A dosing unit of up to 2 kg hangs on a kitchen wall that is hosed down. We need the piece between the two.

Take the middle of the unit's flat back as datum, y up, z toward the wall. The back is 161 x 203 mm, and nothing should show beyond it. It has blind holes for four 3.5 mm tapping screws at (±42, ±70), whose heads are 2.9 mm high.

The installer first drives two 4 mm wall screws with heads up to 8.5 mm, then hangs the unit on them without seeing them. They should end up at (±35, 45). A third screw of the same kind then stops the unit from being lifted. It is driven from the front, through a 12 mm hole in the unit's back at (0, -42).

Quantity: 4,000 a year.

The heads of the wall screws need room behind the unit, so the bracket is a shallow hat. Two wings lie on the unit's back, and a web stands 7 mm off it, against the wall. The same 7 mm clears the heads of the screws in the wings.

It is 1.5 mm stainless 304, since it stays wet after hosing. Weight barely loads it: 10 N on each keyhole over 4 x 1.5 mm is 1.7 MPa. At 4,000 a year it is laser cut and bent, with no press tool. Each wing takes two 45 degree bends with an inner radius of one thickness.

The keyholes open with 9 mm circles at y 36, which pass an 8.5 mm head, and narrow to 4.5 mm slots whose round ends are centred on y 45. The locking screw gets a plain 5 mm hole at (0, -42), in line with the access hole. At 110 x 156 mm the bracket stays hidden.

The part in OpenSCAD (millimetres):

```openscad
// Wall bracket.

$fn = 96;
eps = 0.01;

BRACKET_W = 110;
BRACKET_H = 156;
BRACKET_T = 1.5;
BRACKET_STEP = 7;
BRACKET_KNEE = 52;
BRACKET_HOLES = [for (x = [-42, 42], y = [-70, 70]) [x, y]];
KEYHOLES = [[-35, 36], [35, 36]];
LOCK_AT = [0, -42];

// Points of an arc from angle a to angle b
function arc(centre, r, a, b) =
    let (n = ceil(abs(b - a) * $fn / 360))
    [for (i = [0:n]) let (w = a + (b - a) * i / n) centre + r * [cos(w), sin(w)]];

// Two keyholes and the plain hole of the locking screw, for wall screws of 4 mm with heads to 8.5.
module wall_holes(z, depth) {
    translate([0, 0, z - eps]) linear_extrude(depth + 2 * eps) {
        for (p = KEYHOLES) translate(p) {
            circle(r = 4.5);
            hull() for (y = [0, 9]) translate([0, y]) circle(d = 4.5);
        }
        translate(LOCK_AT) circle(r = 2.5);
    }
}

// Its wings lie on z = 0 against the box and its web on the wall
t = BRACKET_T;
foot = BRACKET_KNEE + BRACKET_STEP;
miter = t / 2 * tan(45 / 2);  // the steps rise at 45 degrees

// Inner radius t and outer radius 2 * t of the bends share their centres
knee_centre = [BRACKET_KNEE - 3 * miter, BRACKET_STEP - t];
foot_centre = [foot + 3 * miter, 2 * t];

top = concat(
    arc(knee_centre, 2 * t, 90, 45),
    arc(foot_centre, t, 225, 270),
    [[BRACKET_H / 2 + 1, t]]
);
bottom = concat(
    [[BRACKET_H / 2 + 1, 0]],
    arc(foot_centre, 2 * t, 270, 225),
    arc(knee_centre, t, 45, 90)
);

module profile() {
    half = concat(top, bottom);
    polygon(concat(
        half,
        [for (i = [len(half) - 1:-1:0]) [-half[i][0], half[i][1]]]
    ));
}

// Outline seen from the wall, with rounded corners
module outline() {
    offset(r = 4) square([BRACKET_W - 8, BRACKET_H - 8], center = true);
}

module bracket() {
    difference() {
        intersection() {
            rotate([90, 0, 90])
                linear_extrude(BRACKET_W + 2, center = true) profile();
            translate([0, 0, -1])
                linear_extrude(BRACKET_STEP + t + 2) outline();
        }
        for (p = BRACKET_HOLES)
            translate([p[0], p[1], -eps]) cylinder(h = t + 2 * eps, d = 4);
        wall_holes(BRACKET_STEP, t);
    }
}

bracket();
```
